Before a steel plate is fed into a shear, its long edge is laid against three upright stops. Each must be adjustable, so that together they set the edge square to the blade.

- Datum: the top of a steel support with one M10 thread, 6 mm deep, which takes 28 N m at most.
- Plates slide 50 mm above the datum and are 1 to 12 mm thick.
- Slats stand 55 mm from the thread's axis on both sides.
- The beam that carries the plate's clamps passes over the stops, 67 mm above the datum.
- The contact line must shift by at least 2.5 mm each way, and stay put once set.
- Side load: 1.7 kN at the plate's height, when a 1130 kg plate is shoved over.
- Sheared edges slide along the stop all day.
- 90 a year.

One thread has to both fix and adjust the stop, so the stop is an eccentric: a round pin with its screw hole 3 off centre. Turning it moves the contact line 3 each way.

The pin is 50 in diameter and 62 high, level with the top of a 12 mm plate. At full throw 27 is left to the slat. The wide base matters, and so does oil on the screw's thread and head, because a countersunk head rubs harder than a flat one. Oiled, at a friction of 0.12, thread pitch, thread friction and head friction take 0.24 + 0.63 + 1.29 = 2.16 N m per kN, so 28 N m gives about 13 kN of clamping force. The pin's base stays dry: at a friction of 0.15 it holds 1.95 kN against the 1.7 kN load. With a dry screw, also at 0.15, the clamping force is only about 10.6 kN, which holds 1.6 kN, and the pin can slip. The tipping moment is about 1.7 x 56 = 95 N m, against 13 x 22 = 286 N m.

The screw's head is countersunk, so nothing stands above the pin and the beam clears it by 5. The top edge has a 2 mm chamfer. It is turned from C45, drilled off centre in a jig, and hardened on the flank where sheared edges rub.

The part in build123d (millimetres):

```python
"""Squaring pin. Turned about its off-centre screw, it sets the plate's long edge square to the blade."""

from typing import NamedTuple
from build123d import *

UP = (0, 0, 1)
DOWN = (0, 0, -1)
ON_BASE, UNDER_TOP = (Align.CENTER, Align.CENTER, Align.MIN), (Align.CENTER, Align.CENTER, Align.MAX)
PITCH = {4: 0.7, 5: 0.8, 6: 1, 8: 1.25, 10: 1.5, 12: 1.75, 16: 2, 20: 2.5, 24: 3}  # ISO coarse threads
CLEAR = {4: 4.5, 5: 5.5, 6: 6.6, 8: 9, 10: 11, 12: 13.5, 16: 17.5, 20: 22}  # ISO 273 clearance holes
SQUARING_D, SQUARING_H, SQUARING_THROW, SQUARING_CHAMFER = 50, 62, 3, 2  # eccentric side stops


class Holes(NamedTuple):
    """Equal holes that go in one way, through a wall or plate of this depth."""

    kind: str  # plain, tapped, blind (tapped this deep), reamed, sunk or seat (a flat-bottomed counterbore)
    d: float
    depth: float
    way: tuple
    places: list
    mouth: float = 0  # diameter of a countersink
    fine: float = 0  # pitch, where the thread isn't coarse

    @property
    def pitch(self):
        return self.fine or PITCH[self.d]

    @property
    def core(self):
        return round(self.d - self.pitch + 0.01, 1)

    @property
    def core_depth(self):
        return self.depth + 3 * self.pitch


def at(origin, z=UP, x=None):
    return Plane(origin, x_dir=x, z_dir=z).location


def sunk_mouth(thread, down):
    return round(2.24 * thread + 2 * down, 2)  # ISO 10642 head


def drill(*sets):
    for holes in sets:
        with Locations(*[at(p, -Vector(holes.way)) for p in holes.places]):
            if holes.kind == "blind":
                Hole(holes.d / 2, holes.depth)
                Hole(holes.core / 2, holes.core_depth)
                with Locations((0, 0, -holes.core_depth)):
                    Cone(0, holes.core / 2, 0.3 * holes.core, align=UNDER_TOP, mode=Mode.SUBTRACT)
            elif holes.kind == "seat":
                Hole(holes.d / 2, holes.depth)
            elif holes.mouth:
                CounterSinkHole(holes.d / 2, holes.mouth / 2, holes.depth + 1, 90)
            else:
                Hole(holes.d / 2, holes.depth + 1)


SQUARING_HOLES = [Holes("sunk", CLEAR[10], SQUARING_H, DOWN, [(SQUARING_THROW, 0, SQUARING_H)], sunk_mouth(10, 0))]

with BuildPart() as part:
    Cylinder(SQUARING_D / 2, SQUARING_H, align=ON_BASE)
    chamfer(part.faces().sort_by(Axis.Z)[-1].edges(), SQUARING_CHAMFER)
    drill(*SQUARING_HOLES)

result = part.part
```
